In the base of a hotel delivery robot, an upper plate stands on the chassis plate. This part holds the two apart at four places.

- Distance between the plates' facing sides: 144 mm.
- Chassis plate 5 mm thick, upper plate 3 mm; both have a 6.6 mm hole on the part's axis.
- Load on each: 190 N down in use, and up to 120 N of pull when people lift the robot by the upper plate.
- Room: 20 mm in diameter, as a sliding nut plate lies close by under the upper plate.
- The upper plate comes off for service while the part stays on the chassis.
- Dry indoor air.
- 6,000 a year.

The load is small for any metal bar, so the joints at the ends decide. I take 16 mm round bar, which leaves 2 mm all round in the 20 mm room and gives each plate a broad, square face to sit on.

Each end is tapped M6, with 15 mm of thread. A 16 mm screw then grips 11 mm through the chassis and 13 mm through the upper plate, and either plate can come off alone. The weakest section, across the thread, has 173 mm², so 190 N makes about 1 MPa.

The bar keeps its outside as bought. It is only faced to 144 mm, chamfered by 0.5 mm, drilled and tapped on a lathe. That is nearly all cutting of chips, so free-cutting steel suits it. Zinc plating is enough against rust indoors.

The part in FreeCAD (millimetres):

```python
"""Pillar."""

import math
import FreeCAD as App
import Part
from FreeCAD import Vector

CHASSIS_T = 5
CHASSIS_Z = 79
DECK_Z = 228
CHASSIS_TOP = CHASSIS_Z + CHASSIS_T
PILLAR_D = 16


def tan(angle):
    return math.tan(math.radians(angle))


def ring(profile):
    """A profile of (radius, height) points, revolved about the z axis."""
    points = [Vector(r, 0, z) for r, z in profile]
    section = Part.Face(Part.makePolygon(points + points[:1]))
    return section.revolve(Vector(0, 0, 0), Vector(0, 0, 1), 360)


PITCH = {2: 0.4, 3: 0.5, 4: 0.7, 5: 0.8, 6: 1, 8: 1.25, 10: 1.5}  # ISO metric coarse
CORE = {2: 1.6, 3: 2.5, 4: 3.3, 5: 4.2, 6: 5, 8: 6.8}  # tap drills
CHAMFER = 0.5


def tap_depths(d):
    """Length of thread and of full drilled hole in a blind tapped end."""
    return 2.5 * d, 2.5 * d + 3 * PITCH[d]


def tapped(d):
    """A blind tapped hole that goes down from z = 0."""
    thread, drilled = tap_depths(d)
    return ring([
        (0, 0),
        (d / 2 + CHAMFER, 0),
        (d / 2, -CHAMFER),
        (d / 2, -thread),
        (CORE[d] / 2, -thread),
        (CORE[d] / 2, -drilled),
        (0, -drilled - CORE[d] / 2 / tan(59)),
    ])


PILLAR_THREAD = 6
length = DECK_Z - CHASSIS_TOP

bar = Part.makeCylinder(PILLAR_D / 2, length)
rims = [e for e in bar.Edges if isinstance(e.Curve, Part.Circle)]
bar = bar.makeChamfer(CHAMFER, rims)

hole = tapped(PILLAR_THREAD)
top = hole.translated(Vector(0, 0, length))
bottom = hole.rotated(Vector(0, 0, 0), Vector(1, 0, 0), 180)

result = bar.cut(top).cut(bottom)
Part.show(result)
```
